- Stands at the front of a hearth and stops burning logs from rolling out. Two in each fireplace, 2,400 a year.
- Datum: the steel hearth plate it stands on, at the middle of its foot.
- Fastening points: two M6 threads in the plate, 64 mm apart, front to back. Bolts go in from above.
- Refractory 25 mm thick surrounds the foot, with an opening 60 mm wide and 96 mm long. Foot and bolt heads (4 mm high) should lie below its surface.
- It should stand at least 140 mm above the refractory.
- Worst load: all 250 N of logs against the top of one andiron, pushing forward.
- It stands in flame and embers, and is heated and cooled with every fire.

Flame and embers suit grey iron, and a thick post lasts as its surface scales. It is sand cast with the flat underside as the parting face. The post has 1.5° of draft and the foot 2°, so one simple pattern draws cleanly.

The foot is 52 × 88 × 10 mm, which leaves 4 mm all round in the refractory. With the bolt heads it reaches 14 mm, well under the surface at 25.

The post is 38 mm square at the foot and 188 mm high in all, so 163 mm shows. With 250 N at its top, the root sees 250 × 178 = 44.5 N·m, or about 6 MPa. The rear bolt holds 250 × 188/76 = 620 N, little for an M6. Fillets of 4 mm ease the root and the top edges. The two 6.6 mm holes are drilled.

The part in FreeCAD (millimetres):

```python
"""Andiron."""

import math

import FreeCAD as App
import Part
from FreeCAD import Vector

BOLT_HOLE = 6.6
ANDIRON_H = 188
ANDIRON_FOOT = (52, 88, 10)
ANDIRON_BOLTS = 64
holes = True

width, length, foot = ANDIRON_FOOT


def tapered_block(w, l, h, r, taper):
    """Block on z = 0 with rounded corners, its sides leaning in by taper degrees."""
    inset = h * math.tan(math.radians(taper))
    x, y = w / 2 - r, l / 2 - r

    along_x = Part.makePolygon([
        Vector(-w / 2, -y, 0),
        Vector(w / 2, -y, 0),
        Vector(w / 2 - inset, -y, h),
        Vector(-w / 2 + inset, -y, h),
        Vector(-w / 2, -y, 0),
    ])
    along_y = Part.makePolygon([
        Vector(-x, -l / 2, 0),
        Vector(-x, l / 2, 0),
        Vector(-x, l / 2 - inset, h),
        Vector(-x, -l / 2 + inset, h),
        Vector(-x, -l / 2, 0),
    ])
    core = Part.Face(along_x).extrude(Vector(0, 2 * y, 0))
    parts = [Part.Face(along_y).extrude(Vector(2 * x, 0, 0))]

    for cx, cy, angle in ((x, y, 0), (-x, y, 90), (-x, -y, 180), (x, -y, 270)):
        corner = Part.makeCone(r, r - inset, h, Vector(0, 0, 0), Vector(0, 0, 1), 90)
        corner.rotate(Vector(0, 0, 0), Vector(0, 0, 1), angle)
        corner.translate(Vector(cx, cy, 0))
        parts.append(corner)

    return core.multiFuse(parts).removeSplitter()


column = tapered_block(38, 38, ANDIRON_H - foot, 10, 1.5)
column.translate(Vector(0, 0, foot))
top_edges = [e for e in column.Edges if e.BoundBox.ZMin > ANDIRON_H - 1]
column = column.makeFillet(4, top_edges)

andiron = tapered_block(width, length, foot, 8, 2).fuse(column).removeSplitter()
root = App.BoundBox(-20, -20, foot - 1, 20, 20, foot + 1)
root_edges = [e for e in andiron.Edges if root.isInside(e.CenterOfMass)]
andiron = andiron.makeFillet(4, root_edges)

if holes:
    for y in (-ANDIRON_BOLTS / 2, ANDIRON_BOLTS / 2):
        andiron = andiron.cut(Part.makeCylinder(BOLT_HOLE / 2, foot + 2, Vector(0, y, -1)))

result = andiron
Part.show(result)
```
